Two of these face each other and grip a tool holder by its flange groove; 3,000 a year, preferably under one part number. No dies.

From the pivot axis (x outward, y rearward), holder seated:
- Pivot: sleeve 9.95 mm across, between clamped faces 5.7 mm apart.
- Holder: axis at (−28, −32). Hardened flange 63.55 mm; 60° groove, root 56.25 mm, flanks meeting at radius 25.65 mm. It arrives from the front, up to 1 mm off centre, and must be held in.
- Spring: 15.5 mm outside, 11.3 mm inside, axis along x at y = 55, end at x = −3. It pushes outward with 47 to 118 N and may sag 0.5 mm at most.
- Stop pin: 4.76 mm across at (6.4, 50.7), met by the tail when the jaw is about 1° inward of seated.
- Neighbour's boundary: x = 14.4 at y = 0, x = 4.4 at y = 63.
- Loads at the groove: 27 N down; 220 N up at the nose in a mishap.
- Coolant mist, chips.

The clamped gap sets the thickness: 5.6 mm leaves 0.1 mm of end play and enters the groove's 7.1 mm mouth. Wear steel of 450 HB is hard as sold, so this long lever needs no hardening. It is laser-cut from 6 mm plate and ground flat. The 10 H7 bore, jaw and bevels are then machined, since a cut edge is no working face.

The jaw's radius is 29.6 mm, with bevels that bear on both groove flanks. They are equal on both faces, so the finger can be turned over for the other side. The jaw wraps 24° past the holder's centre; its rounded nose must swing out about 2.5 mm to let the holder by, two and a half times the centring error. A sloping lead-in opens it.

The tail tapers to 4.5 mm, which brings its outer edge onto the pin at 1° and keeps it off the neighbour. A lug 9.8 mm wide enters the spring and limits its sag to 0.4 mm.

The mishap load gives about 100 MPa, so geometry sets the widths.

CAD program (CadQuery, mm):

```python
"""Finger."""

from math import cos, radians, sin, sqrt, tan
import cadquery as cq

GROOVE_ANGLE = 60
GROOVE_APEX_R = 25.65  # where the groove's flanks would meet
HOLDER_Y = -32  # the holder's axis, in front of the pivots
PIVOT_X = 28
PLATE_T = 5.6
EDGE = 0.4  # chamfer on plate edges and bores
SPRING_Y, SPRING_FITTED = 55, 50
FINGER_W = 21
BORE = 10  # H7
TAIL_Y, TAIL_W = 63, 4.5
SEAT_X, SEAT_Y, SEAT_R = SPRING_FITTED / 2 - PIVOT_X, 45, 1
SHOULDER_Y, HIP_Y = 35.5, -4
LUG_L, LUG_R = 6.5, 4
LUG_W, LUG_ROOT_R = 9.8, 0.6  # centres the spring's end coil and limits its sag
JAW_R = 29.6  # the jaw's land; the bevels beside it bear on both flanks of the CAT40 groove
NOSE_ANGLE = 24  # how far the jaw wraps past the holder's centre
TIP_X, TIP_Y, TIP_W = 0.5, -50, 8.5
TAIL_R, TIP_R, NOSE_R, CORNER_R, HIP_R = 1.5, 2, 2, 3, 30
FLANK = tan(radians(GROOVE_ANGLE / 2))
BEVEL_W = GROOVE_APEX_R + PLATE_T / 2 / FLANK - JAW_R


def round_corners(sketch, corners):
    """Rounds each corner (x, y, radius) of the sketch."""
    for x, y, radius in corners:
        nearest = cq.selectors.NearestToPointSelector((x, y, 0))
        sketch = sketch.reset().vertices(nearest).fillet(radius)
    return sketch.reset()


def jaw_corners(stock=0):
    """Heel, nose and both corners of the tip, with stock for milling if asked."""
    r, wrap = JAW_R - stock, radians(NOSE_ANGLE)
    return [
        (-FINGER_W / 2, HOLDER_Y + sqrt(r**2 - (PIVOT_X - FINGER_W / 2) ** 2), CORNER_R),
        (r * cos(wrap) - PIVOT_X, HOLDER_Y - r * sin(wrap), NOSE_R),
        (TIP_X - stock, TIP_Y - stock, TIP_R),
        (TIP_X + TIP_W, TIP_Y - stock, TIP_R),
    ]


def jaw_round(corner, target, side, stock=0):
    """Start on the jaw, middle and end of the round at a corner of the jaw.

    The straight edge runs from the corner to the target, with the finger
    on its left (side 1) or right (side -1).
    """
    x, y, radius = corner
    r = JAW_R - stock
    start, holder = cq.Vector(x, y), cq.Vector(-PIVOT_X, HOLDER_Y)
    edge = (cq.Vector(target[0], target[1]) - start).normalized()
    inward = cq.Vector(-edge.y, edge.x) * side

    # The round touches the jaw's circle from outside
    offset = start + inward * radius - holder
    along = offset.dot(edge)
    run = sqrt(along**2 - offset.dot(offset) + (r + radius) ** 2) - along
    centre = holder + offset + edge * run
    to_jaw = (holder - centre).normalized()
    middle = (to_jaw - inward).normalized()
    points = [centre + direction * radius for direction in (to_jaw, middle, inward * -1)]
    return [(p.x, p.y) for p in points]


def finger_outline(stock=0):
    heel, nose, *tip = jaw_corners(stock)
    corners = [
        *tip,
        (FINGER_W / 2, HIP_Y, HIP_R),
        (SEAT_X + TAIL_W, TAIL_Y, TAIL_R),
        (SEAT_X, TAIL_Y, SEAT_R),
        (SEAT_X, SPRING_Y + LUG_W / 2, LUG_ROOT_R),
        (SEAT_X - LUG_L, SPRING_Y + LUG_W / 2, LUG_R),
        (SEAT_X - LUG_L, SPRING_Y - LUG_W / 2, LUG_R),
        (SEAT_X, SPRING_Y - LUG_W / 2, LUG_ROOT_R),
        (SEAT_X, SEAT_Y, CORNER_R),
        (-FINGER_W / 2, SHOULDER_Y, CORNER_R),
    ]
    heel_round = jaw_round(heel, corners[-1], -1, stock)
    nose_round = jaw_round(nose, corners[0], 1, stock)
    points = [nose_round[2], *[c[:2] for c in corners], heel_round[2]]
    outline = cq.Sketch()
    for start, end in zip(points, points[1:]):
        outline = outline.segment(start, end)
    outline = (
        outline.arc(heel_round[2], heel_round[1], heel_round[0])
        .arc(heel_round[0], (JAW_R - stock - PIVOT_X, HOLDER_Y), nose_round[0])
        .arc(nose_round[0], nose_round[1], nose_round[2])
        .assemble()
    )
    return round_corners(outline, corners)


def bevel_path():
    """The edge that runs in the holder's groove: jaw, nose, lead-in and tip."""
    heel, nose, tip, end = jaw_corners()
    jaw_end, nose_middle, nose_end = jaw_round(nose, tip, 1)

    corner = cq.Vector(tip[0], tip[1])
    lead_in = (corner - cq.Vector(nose[0], nose[1])).normalized()
    setback = TIP_R * tan(lead_in.getAngle(cq.Vector(1, 0)) / 2)
    tip_start = corner - lead_in * setback
    tip_end = corner + cq.Vector(setback, 0)

    return (
        cq.Workplane("XY")
        .moveTo(heel[0], heel[1])
        .threePointArc((JAW_R - PIVOT_X, HOLDER_Y), jaw_end)
        .threePointArc(nose_middle, nose_end)
        .lineTo(tip_start.x, tip_start.y)
        .tangentArcPoint((tip_end.x, tip_end.y), relative=False)
        .lineTo(end[0], end[1])
        .wire()
    )


outline, path = finger_outline(), bevel_path()
finger = (
    cq.Workplane("XY", origin=(0, 0, -PLATE_T / 2))
    .placeSketch(outline)
    .extrude(PLATE_T)
    .faces(">Z")
    .workplane(origin=(0, 0, 0))
    .hole(BORE)
    .faces("|Z")
    .edges()
    .chamfer(EDGE)
)

# The same bevel on both faces lets one finger serve either side
heel_x, heel_y, _ = jaw_corners()[0]
across = cq.Plane(
    origin=(heel_x, heel_y, PLATE_T / 2),
    xDir=(heel_x + PIVOT_X, heel_y - HOLDER_Y, 0),
    normal=(heel_y - HOLDER_Y, -(heel_x + PIVOT_X), 0),
)
bevel = (
    cq.Workplane(across)
    .polyline([(2 * BEVEL_W, BEVEL_W * FLANK), (-BEVEL_W, BEVEL_W * FLANK), (-BEVEL_W, -2 * BEVEL_W * FLANK)])
    .close()
    .sweep(path, transition="transformed")
)
result = finger.cut(bevel).cut(bevel.mirror("XY"))
```
